Carries a picking robot's palm on two cranks. Datum: palm pivot along x; z up, berry toward +y, x = 0 in the middle.
- Palm and cranks are all 42 mm wide and turn on 4 mm steel pins, knurled at one end: palm at z = 0, cranks at z = -85 and -120.
- With 10 N on the berry, the pins see up to 40, 58 and 71 N in that order.
- When the hand folds, everything in front of y = 1.5 dips into a housing 52 mm wide inside. In front of y = 9.5 a frame within the housing leaves only 43 mm. Play in the pivots lets the hand wander 1 mm to each side.
- A cover encloses the back. Its inner faces lie at x = ±26, with M3 screws at y = -18, z = -45 and -80 on both sides.
- Every gram here is swung about by the arm.
- Quantity: 10 a year.

The width decides this piece. Palm and cranks fill 42 mm, and the housing less the hand's wander leaves 50. Two cheeks, each 3 mm thick from x = 21.5 to 24.5, make 49 mm: 0.5 mm of play beside the cranks and 0.5 mm to the housing at the worst. Between the 43 mm of the inner frame they would not fit, so they end at y = 7, 2.5 mm behind it.

It is printed in PA12, which is light and gives both cheeks and their tie in one piece. The pin holes are then sized in line to 3.97 mm, so that the pins sit tight. Nylon creeps, and a press alone would slacken: the knurled end of each pin, 0.1 mm proud, bites into its cheek and holds it. The most loaded pin puts 36 N on each cheek, over 4 x 3 mm, or 3 MPa.

One tie, 4 mm thick and 32 mm high, joins the cheeks between the palm and the upper crank, where nothing passes. The cover's screws turn in M3 inserts, 4 mm long, which are melted into 4 mm holes and need more depth than 3 mm. Their bosses, 9 mm across, therefore reach out to the cover's wall at x = 26. They sit at y = -18, on the part that never enters the housing.

CAD program (CadQuery, mm):

```python
"""Hand frame."""

import cadquery as cq

SHELL_HALF = 28
SHELL_WALL = 2
SPINE_IN = 21.5
LOWER_Z = 135
UPPER_Z = 170
BERRY_Z = 255
PIN_PRESS = 3.97
HAND_FRAME_OUT = 24.5
HAND_SCREWS = [(-18, -45), (-18, -80)]


def outline(corners):
    """A polygon; a third number rounds that corner."""
    points = [c[:2] for c in corners]
    sketch = cq.Sketch().polygon([*points, points[0]])
    for u, v, radius in [c for c in corners if len(c) > 2]:
        sketch.vertices(cq.selectors.NearestToPointSelector((u, v, 0))).fillet(radius).reset()
    return sketch


SPINE_OUT = SHELL_HALF - SHELL_WALL
HAND_PIVOTS = (LOWER_Z - BERRY_Z, UPPER_Z - BERRY_Z, 0)

low = HAND_PIVOTS[0] - 7
shape = [(-10, low, 6), (7, low, 6), (7, -62, 10), (0, -45, 10), (0, -14, 8), (7, -6, 6), (7, 7, 6.5), (-9, 7, 6.5), (-9, -25, 8), (-24, -36, 6), (-24, -90, 6), (-10, -102, 8)]

side = (
    cq.Workplane("YZ", origin=(SPINE_IN, 0, 0))
    .placeSketch(outline(shape))
    .extrude(HAND_FRAME_OUT - SPINE_IN)
    .pushPoints(HAND_SCREWS)
    .circle(9 / 2)
    .extrude(SPINE_OUT - SPINE_IN)
    .pushPoints(HAND_SCREWS)
    .circle(4 / 2)
    .cutBlind(SPINE_OUT - SPINE_IN)
)
bridge = cq.Workplane("XY").box(2 * SPINE_IN, 4, 32).translate((0, -3, -48))
pins = (
    cq.Workplane("YZ", origin=(-SPINE_OUT, 0, 0))
    .pushPoints([(0, z) for z in HAND_PIVOTS])
    .circle(PIN_PRESS / 2)
    .extrude(2 * SPINE_OUT)
)

frame = bridge.union(side).union(side.mirror("YZ")).cut(pins)

result = frame
```
